An arm joins a plastic gear to a curved door leaf, and lets a bolt lock the leaf when shut. Take the gear's axis and flat face as datum, with the gear on top and the leaf's middle straight ahead. The arm lies against that face.

- Gear: three bosses for 3.5 mm tapping screws at radius 25, one of them straight ahead. A bearing in it, 21 mm outside, ends flush with the face and must not slip out. Only its outer ring, 15.1 inside, may be touched.
- Leaf: two bosses for such screws, 26 apart, ending at radius 162, 17 mm from the face on the gear's side.
- Bolt: 8 mm, 29 degrees to the right, 1 mm off the face on the arm's side. It comes out of a case at radius 104 and reaches 112. It holds 240 N.
- Buffers: 10 mm, at radius 140, centred 27 to either side at the ends of travel.
- An inductive switch senses the arm at radius 90.

3,000 a year.

The inductive switch wants steel, and so does the bolt. I cut the arm from 2 mm galvanised sheet and bend up one tab, 28 mm high, whose outer face meets the leaf's bosses at radius 162.

The strip is 44 mm wide. Its flanks lie 22 mm from the centre line, which is where buffers of 10 mm centred at 27 touch. Round the axis it widens to a disc of radius 34 for the three gear screws. The central hole is 19 mm: it covers the edge of the bearing's outer ring, so the arm keeps the bearing in without a clip.

For the bolt an ear reaches out to the right, starting at radius 106, clear of the case. Its notch is 10 wide and 7 deep, and leaves a neck of 10 x 2 mm. The bolt pulls 9 mm off the neck's middle: 240/20 + 240 × 9/(2 × 10²/6) = 77 MPa, which mild sheet bears.

The part in build123d (millimetres):

```python
"""Door arm. Joins a gear to its leaf, and has a notched ear for its bolt; the same part, turned over, serves the other door.
z = 0 is the arm's underside, so the gear's flat face lies at z = 2; +y points to the leaf's middle."""

import math
from build123d import *

DRAFT = 1
LARGE_HOLE = 3.9
BASE_Z = 70
BASE_T = 6
BASE_TOP = BASE_Z + BASE_T
SHEET, BEND_R = 2, 2
PILLAR_L = 194
DECK_Z = BASE_TOP + PILLAR_L
DECK_T = 3
DECK_TOP = DECK_Z + DECK_T
FLOOR_Z = DECK_TOP + PILLAR_L
FLOOR_TOP = FLOOR_Z + SHEET
POST_L = 363
ROOF_Z = FLOOR_TOP + POST_L
ROOF_TOP = ROOF_Z + SHEET
LOFT_H = 50
HEAD_Z = ROOF_TOP + LOFT_H
LEAF_MID = 29
GEAR_SCREW_R = 25
SPACER_L = 8
BEARING_OD = 21
LOW_GEAR_Z, HIGH_GEAR_Z = ROOF_TOP + SPACER_L, HEAD_Z - SPACER_L
ARM_HUB_R, ARM_W, ARM_L, ARM_TAB_H, LEAF_BOSS_PITCH = 34, 44, 162, 28, 26
BOLT_L = 36
BOLT_Y = 86
EAR_R, EAR_W, EAR_L, EAR_TIP, NOTCH_W, NOTCH_L = BOLT_Y + BOLT_L / 2 + 2, 17, 63, 13, 10, 7
LEAF_BOSS_Z = (LOW_GEAR_Z + HIGH_GEAR_Z) / 2
SIDES = (-1, 1)


def tan(degrees):
    return math.tan(math.radians(degrees))


def polar(r, degrees):
    """x and y at an angle from the front, toward +x."""
    return r * math.sin(math.radians(degrees)), r * math.cos(math.radians(degrees))


GEAR_SCREWS = [polar(GEAR_SCREW_R, a) for a in (0, 120, 240)]


def peg(x, z, y0, y1, d, taper=DRAFT):
    """A drafted round along y: d across at y0, wider toward y1."""
    length = abs(y1 - y0)
    place = Plane((x, y0, z), x_dir=(0, 0, 1), z_dir=(0, y1 - y0, 0))
    return Solid.make_cone(d / 2, d / 2 + length * tan(taper), length, place) if taper else Solid.make_cylinder(d / 2, length, place)


def upstand(width, height, t=SHEET, r=BEND_R):
    """A flange that leaves a sheet at y = 0 and is bent up to a height over its underside."""
    with BuildPart() as flange:
        with BuildSketch(Plane.YZ):
            with Locations((0, r + t)):
                Circle(r + t)
                Circle(r, mode=Mode.SUBTRACT)
            Rectangle(r + t, r + t, align=(Align.MIN, Align.MIN), mode=Mode.INTERSECT)
            with Locations((r, r + t)):
                Rectangle(t, height - r - t, align=(Align.MIN, Align.MIN))
        extrude(amount=width / 2, both=True)
    return flange.part


def holes(*groups):
    """A sketch of round holes, from (diameter, places)."""
    with BuildSketch() as sketch:
        for d, places in groups:
            with Locations(*places):
                Circle(d / 2)
    return sketch.sketch


edge = ARM_L - BEND_R - SHEET
with BuildPart() as arm:
    with BuildSketch():
        Circle(ARM_HUB_R)
        Rectangle(ARM_W, edge, align=(Align.CENTER, Align.MIN))
        with Locations(Rot(0, 0, -LEAF_MID) * Pos(0, EAR_R)):
            with Locations((EAR_TIP, 0)):
                RectangleRounded(EAR_L, EAR_W, 2, align=(Align.MAX, Align.MIN))
            RectangleRounded(NOTCH_W, 2 * NOTCH_L, 1, mode=Mode.SUBTRACT)
        add(holes((BEARING_OD - 2, [(0, 0)]), (LARGE_HOLE, GEAR_SCREWS)), mode=Mode.SUBTRACT)
    extrude(amount=SHEET)
    with Locations((0, edge, 0)):
        add(upstand(ARM_W, ARM_TAB_H))
    add([peg(s * LEAF_BOSS_PITCH / 2, LEAF_BOSS_Z - LOW_GEAR_Z + SHEET, edge, ARM_L, LARGE_HOLE, 0) for s in SIDES], mode=Mode.SUBTRACT)

result = arm.part
```
